One pulley on a diesel's crankshaft drives everything on a tracked trencher: 89 N m at 2,200 rpm, in dust, on 200 machines a year. The shaft is 44 mm in diameter and 134.5 mm long from its shoulder, has a key 12 mm wide and 100 mm long, and ends in an M12 thread for a clamping bolt and washer. From the shoulder, a B-section belt (17 x 11 mm) to the hydraulic pump runs at 12.5 mm, six 9J ribs to the digging tool start at 36 mm with a pitch of 10.3 mm, and two B belts to the travel gearbox run at 104.5 and 123.5 mm; the tool's pulley has a pitch diameter of 250 mm and must turn at 1,100 rpm, the gearbox's has 220 mm and must turn at 1,250 rpm, and the pump's has 100 mm and must turn at 2,750 rpm.

All three speeds lead to the same pitch diameter: 250 x 1,100 / 2,200 = 125 mm, 220 x 1,250 / 2,200 = 125 mm, and 100 x 2,750 / 2,200 = 125 mm. So one straight body can carry all nine grooves.

A B belt's pitch line lies 4 mm inside the rim, and a 9J belt's lies at the rim. The ends are therefore 133 mm across, and the middle is turned down to 125 mm over 66.5 mm. The B grooves are 15 mm deep at 34 degrees and 14 mm wide at the pitch line, and the 9J grooves 9 mm deep at 38 degrees. For the B grooves, 38 degrees would be 4 too many: bent round 125 mm, a B belt's sides close to about 34 degrees, so it would bear on its lower edges only, slip and wear.

The body is 136 mm long, 1.5 mm more than the shaft, so the end washer clamps it against the shoulder. The key carries 89 / 0.022 = 4 kN over the 88 mm between its round ends and the 3 mm that it stands in the hub, about 15 MPa.

Continuous-cast iron bar suits the job: it is dense, turns well and wears slowly under belts. A pattern would save little on a solid body. It is turned, broached and painted; the bore, the grooves and the end faces stay bare.

The part in build123d (millimetres):

```python
"""Engine pulley. Z runs outward along the shaft, whose shoulder lies at z = 233.5; the belts' Y values are places on Z here."""

from math import atan2, cos, degrees, dist, radians, sin, tan
from build123d import *

KEYS = {16: (5, 5, 3), 20: (6, 6, 3.5), 22: (6, 6, 3.5), 28: (8, 7, 4), 30: (8, 7, 4), 32: (10, 8, 5), 35: (10, 8, 5), 44: (12, 8, 5)}
PUMP_BELT_Y, TRAVEL_BELT_YS = 246, (338, 357)
ENGINE_PD = 125
TOOL_PD = 250
B_GROOVE_W, B_GROOVE_ANGLE = 14, 34  # width at the pitch line; the angle suits pitch diameters up to 190
BELT_BACK = 4
TOOL_BELTS, RIBS, RIB_PITCH, FIRST_RIB_Y = 2, 3, 10.3, 269.5
RIB_TOP = 8.9
RIB_GROOVE = 9
RIB_GROOVE_ANGLES = {ENGINE_PD: 38, TOOL_PD: 40}
RIB_YS = [FIRST_RIB_Y + k * RIB_PITCH for k in range(TOOL_BELTS * RIBS)]
ENGINE_WAIST = (261, 327.5)


def along(point, angle, length):
    return point[0] + length * cos(radians(angle)), point[1] + length * sin(radians(angle))


def heading(a, b):
    return degrees(atan2(b[1] - a[1], b[0] - a[0]))


def outline(points, plane=Plane.XY):
    """A face through the points; a third number rounds that corner."""
    edges, corners = [], []
    for a, b, c in zip(points[-1:] + points[:-1], points, points[1:] + points[:1]):
        r = b[2] if len(b) > 2 else 0
        back, on = heading(b, a), heading(b, c)
        half = ((on - back + 180) % 360 - 180) / 2
        leg = r / tan(radians(abs(half)))
        corners.append((along(b, back, leg), along(b, on, leg)))
        if r:
            edges.append(Edge.make_three_point_arc(corners[-1][0], along(b, back + half, r / sin(radians(abs(half))) - r), corners[-1][1]))
    edges += [Edge.make_line(a[1], b[0]) for a, b in zip(corners, corners[1:] + corners[:1]) if dist(a[1], b[0]) > 1e-6]
    return plane * Face(Wire(edges))


def grooved(pd, ys, margin=12.5):
    """The rim of a B section pulley, as (r, z) from one face to the other."""
    r, slope = pd / 2 + BELT_BACK, tan(radians(B_GROOVE_ANGLE / 2))
    half = B_GROOVE_W / 2 + BELT_BACK * slope
    floor = half - 15 * slope
    return [(r, ys[0] - margin), *[p for y in ys for p in ((r, y - half), (r - 15, y - floor), (r - 15, y + floor), (r, y + half))], (r, ys[-1] + margin)]


def ribbed(pd, start, end):
    """The rim under the tool belts, as (r, z) from start to end."""
    r, half = pd / 2, RIB_TOP / 2
    low, floor = r - RIB_GROOVE, half - RIB_GROOVE * tan(radians(RIB_GROOVE_ANGLES[pd] / 2))
    return [(r, start), *[p for y in RIB_YS for p in ((r, y - half), (low, y - floor), (low, y + floor), (r, y + half))], (r, end)]


def block(xs, ys, zs, mode=Mode.ADD, r=0, about=Axis.Z):
    solid = Solid.make_box(*(max(v) - min(v) for v in (xs, ys, zs)), Plane((min(xs), min(ys), min(zs))))
    add(solid.fillet(r, solid.edges().filter_by(about)) if r else solid, mode=mode)


def keyway(bore, twin=False):
    """Through a hub, on X; a twin lies opposite."""
    w, h, deep = KEYS[bore]
    block((-keyway_top(bore) if twin else 0, keyway_top(bore)), (-w / 2, w / 2), (-400, 400), Mode.SUBTRACT)


def keyway_top(bore):
    return bore / 2 + KEYS[bore][1] - KEYS[bore][2] + 0.3


def pulley(rim, rest, bore):
    with BuildPart() as wheel:
        revolve(outline(rim + rest, Plane.XZ), Axis.Z)
        keyway(bore)
    return wheel.part


pump, travel, top = grooved(ENGINE_PD, (PUMP_BELT_Y,)), grooved(ENGINE_PD, TRAVEL_BELT_YS), ENGINE_PD / 2 + BELT_BACK
rim = [*pump[:-1], (top, ENGINE_WAIST[0]), *ribbed(ENGINE_PD, *ENGINE_WAIST), (top, ENGINE_WAIST[1]), *travel[1:]]

result = pulley(rim, [(22, rim[-1][1]), (22, rim[0][1])], 44)
```
